A cargo carrier's deck is a 1.5 mm aluminium sheet, folded down at both sides, with 417 mm between the side walls and 1.5 mm inner bend radii. It carries 50 kg, which may stand on one spot, and would sag without support. Three equal cross members go under it, 176 mm apart along its 705 mm length, and each must be able to carry the whole 490 N at its middle. They are welded to the underside before the body is powder coated. Instruments may be fitted below, so nothing should hang more than 30 mm under the deck. The yearly need is 180.

I treat each member as a beam on its own: 490 N in the middle of 413 mm gives 490 x 0.413 / 4 = 51 N m. A folded channel in the deck's own 1.5 mm 5052 welds to it without trouble and needs only two bends. At 44 mm wide and 22 mm high its section modulus is about 377 mm³, so the free edges see 134 MPa, against a yield of 193, and it sags under 2 mm.

The web lies flat on the deck and the flanges point down. The welds, which soften the metal, are then on the side with the lower stress, and the open channel lets coating in and water out. The 44 mm width also cuts the bare sheet between members to 132 mm. At 413 mm long it stays clear of the bends in the deck's corners.

The model, in build123d:

```python
"""Deck stiffener. A channel welded across under the deck"""

from build123d import *

SHEET_T, SHEET_R = 1.5, 1.5
BODY_W = 420
STIFFENER = (44, 22)


def bent(points, t, r, plane=Plane.XZ):
    """The section of a bent sheet: the points follow one face, the metal lies on their left, and the bends have the inner radius r."""
    points = [Vector(p) for p in points]
    ways = [(b - a).normalized() for a, b in zip(points, points[1:])]
    lefts = [Vector(-w.Y, w.X) for w in ways]
    other = [p + (a + b) * (t / (1 + a.dot(b))) for p, a, b in zip(points, lefts[:1] + lefts, lefts + lefts[-1:])]
    face = Face(Wire.make_polygon(points + other[::-1]))
    for p, q, a, b in zip(points[1:], other[1:], ways, ways[1:]):
        for corner, radius in zip((p, q) if a.cross(b).Z > 0 else (q, p), (r + t, r)):
            face = face.fillet_2d(radius, [face.vertices().sort_by_distance(corner)[0]])
    return plane * face


x, h = STIFFENER[0] / 2, STIFFENER[1]
with BuildPart() as channel:
    extrude(bent([(x, -h), (x, 0), (-x, 0), (-x, -h)], SHEET_T, SHEET_R), BODY_W / 2 - SHEET_T - SHEET_R - 0.5, both=True)

result = channel.part
```
